- Joins the upper and lower skins along the inner part of a drone's left leading edge. The skins are 0.5 mm plastic sheet and only meet edge to edge.
- Datum: x outward from the centre line, y aft from the nose, z = 0 where the skins meet.
- The edge runs in a fair curve through (214, 650) and (325, 800). The part starts at the wing root, x 180, and ends at y 885, where the next length butts against it.
- The skins curve round into the edge, and the section changes along the span.
- A plywood strip 4 mm thick is bonded behind, and will follow this part's back.
- Loads: 135 Pa of air pressure at 15 m/s, and knocks in handling.
- It sits in the sun. Yearly need: 150.

Two 0.5 mm edges give epoxy almost nothing to hold, so the part gives each skin a lap of up to 5.5 mm. Its front follows the inside of both skins, 0.2 mm away for the glue. The back is a plain upright face 3 mm inside the edge, which leaves a section just under 3 mm thick at the middle and an easy surface for the plywood strip.

The strip is about 370 mm long, curves with the leading edge and changes section all the way. Bending a straight profile would force the laps away from the skins. Sintered PA12 comes out in the final shape and needs no mould. On its own it is limp, but that doesn't matter once both skins and the strip behind are bonded to it.

The model, in CadQuery:

```python
"""Left inner backing."""

import math
import cadquery as cq

SPAN, TE = 1400, 1372  # from fin to fin; nose to the straight trailing edge
FIN_CORE, FACING = 3, 0.3
FIN_T = FIN_CORE + 2 * FACING
TIP = SPAN / 2 - FIN_T / 2
ROOT = 180  # where the wings come off the body
PLAN = [(0, 0), (40, 62), (150, 110), (300, 131), (450, 151), (550, 168), (650, 214), (800, 325), (1000, 493), (1200, 685), (TE, 858)]  # y, half width
CROWN = [(0, 0), (40, 41), (150, 76), (300, 96), (550, 94), (800, 77), (1100, 47), (TE, 0)]  # y, height on the centre line
KEEL = [(0, 0), (40, 51), (150, 80), (300, 95), (550, 80), (800, 51), (1100, 28), (TE, 0)]  # y, depth on the centre line
WEDGE = {1: 0.18, -1: 0.10}  # slope of the upper and the lower wing surface at the trailing edge
HUMP = 170  # half width at which the body fades into the wing
CHINE, CHINE_END = 7, 640  # the forebody's halves meet in a crease, this far short of their widest line
BOND = 0.2  # epoxy line under the skins
SEAM_LAP, SEAM_BACK = 5.5, {"body": 2.2, "wing": 3}  # both skins lap this far onto a backing strip; its back lies this far inside the edge
SEAM_SPLITS = (250, 885)  # where the backing strips butt
SIDES = (1, -1)  # left and right, or upper and lower


def batten(rows):
    """A fair curve through (y, size) rows, round at the nose."""
    s, v = [math.sqrt(r[0]) for r in rows], [r[1] for r in rows]
    bend = [0.0] * len(s)
    for _ in range(60):
        for k in range(1, len(s) - 1):
            a, b = s[k] - s[k - 1], s[k + 1] - s[k]
            bend[k] = (6 * ((v[k + 1] - v[k]) / b - (v[k] - v[k - 1]) / a) - a * bend[k - 1] - b * bend[k + 1]) / (2 * (a + b))

    def size(y):
        r = math.sqrt(max(y, 1e-6))
        k = min(max(sum(knot <= r for knot in s), 1), len(s) - 1)
        h = s[k] - s[k - 1]
        a, b = (s[k] - r) / h, (r - s[k - 1]) / h
        return a * v[k - 1] + b * v[k] + ((a**3 - a) * bend[k - 1] + (b**3 - b) * bend[k]) * h * h / 6

    return size


half_width, ridge = batten(PLAN), {1: batten(CROWN), -1: batten(KEEL)}


def mould(x, y, side):
    """How far the inside of the upper (1) or lower (-1) skin lies from the chord plane: a round-nosed wing section with the body's hump on it."""
    w, chine = half_width(y), CHINE * math.sin(math.pi * min(y / CHINE_END, 1)) ** 2

    def wing(x):
        behind_edge = 1.15 * max(w * w - x * x, 0) / (w + math.hypot(x, 80))
        return WEDGE[side] * (TE - y) * math.sqrt(behind_edge / math.hypot(behind_edge + TE - y, 30))

    hump = (ridge[side](y) + chine - wing(0)) * math.sqrt(max(1 - (x / w) ** 2, 0)) * math.exp(-((x / HUMP) ** 4))
    return wing(x) + hump - chine - BOND


def edge_of(test, inside, outside):
    """The place between inside and outside where the test stops holding."""
    for _ in range(30):
        middle = (inside + outside) / 2
        inside, outside = (middle, outside) if test(middle) else (inside, middle)
    return inside


def seam_line(r, depth):
    """The point that lies so far inside the airframe's edge, r * r behind the nose; a negative r is on the right."""
    edge = lambda r: cq.Vector(math.copysign(half_width(r * r), r), r * r)
    along = (edge(r + 0.02) - edge(r - 0.02)).normalized()
    return edge(r) + cq.Vector(-along.y, along.x) * depth


def leading_y(x):
    """Front edge of the leading-edge strip."""
    back = lambda r: seam_line(r, SEAM_BACK["wing"] + BOND / 2)
    return back(edge_of(lambda r: back(r).x < x, 0, math.sqrt(TE))).y


def closed(*curves):
    """A wire of fair curves through lists of points, each joined to the next by a straight line."""
    edges = []
    for points, following in zip(curves, (*curves[1:], curves[0])):
        if len(points) > 1:
            edges.append(cq.Edge.makeSpline(points, parameters=list(range(len(points)))))
        edges.append(cq.Edge.makeLine(points[-1], following[0]))
    return cq.Wire.assembleEdges(edges)


def seam_backing(first, last, where, x0, x1):
    """It lines the seam between two stations (as in seam_line), and both skins are bonded onto it.."""
    back = SEAM_BACK[where]

    def section(r):
        edge, inward = seam_line(r, 0), seam_line(r, 1) - seam_line(r, 0)

        def height(depth, side):
            point = edge + inward * depth
            return mould(point.x, point.y, side)

        def glue_face(z):
            depth = lambda rise: edge_of(lambda d: height(d, 1 if z >= 0 else -1) < rise, 0, 20)
            normal = cq.Vector(0.1, depth(abs(z)) - depth(abs(z) + 0.1)).normalized()
            return edge + inward * (depth(abs(z)) + BOND * normal.x) + cq.Vector(0, 0, z + BOND * normal.y * math.copysign(bool(z), z))

        top, bottom = (side * min(SEAM_LAP, height(back - 0.8, side)) for side in SIDES)
        face = [glue_face(z) for z in (top, top / 2, 0, bottom / 2, bottom)]
        return closed(face, *[[edge + inward * back + cq.Vector(0, 0, end.z)] for end in (face[-1], face[0])])

    count = max(10, round(last - first))
    strip = cq.Solid.makeLoft([section(first + (last - first) * k / count) for k in range(count + 1)])
    span = cq.Workplane("XY", origin=((x0 + x1) / 2, TE / 2 - 5, 0)).box(x1 - x0 - BOND, TE + 10, 4 * SEAM_LAP)
    return cq.Workplane(obj=strip).intersect(span)


result = seam_backing(math.sqrt(leading_y(ROOT) - 15), math.sqrt(SEAM_SPLITS[1]), "wing", ROOT, TIP)
```
